- Closes the sloping front of a hanger's head. The hanger is a folded stainless channel (316) that carries a pool chair's seat.
- Below the head the channel has a front web. Above it only the two side flanges go on, 112 mm apart inside, and this piece has to tie them together.
- The flanges' front edges rise from the top of the web at 61° from level, leaning back, for 177 mm. A 12 mm radius rounds their top corner.
- Just above the web, the flanges are cut back 10 mm from the front, where the bends end.
- A link pulls up to 5 kN rearward on a pin through both flanges. Its 60 mm boss turns about a centre 64 mm behind the sloping edge.
- It is splashed with pool water; 200 a year.

Folding this slope from the same sheet as the web would need a bend across the channel where the flanges already stand. A separate plate welded between them is simpler.

I use 4 mm 316, cut by laser: the hanger's own alloy, so the weld has no weaker partner in chlorinated water. It is 112 mm wide to fit between the flanges. At 171 mm long it ends about where their rounded top corner begins.

The two lower corners have a 3 mm chamfer.

Behind the plate about 30 mm stays free to the turning boss.

CAD program (CadQuery, mm):

```python
"""Hanger brow, laid flat: x runs up the slope from the middle of its lower edge, and z points to the front."""

import cadquery as cq

CHANNEL_W = 120
CHANNEL_T = 4

BROW_L = 171

result = (
    cq.Workplane("XY")
    .box(BROW_L, CHANNEL_W - 2 * CHANNEL_T, CHANNEL_T, centered=(False, True, False))
    .edges("|Z and <X")
    .chamfer(3)
)
```
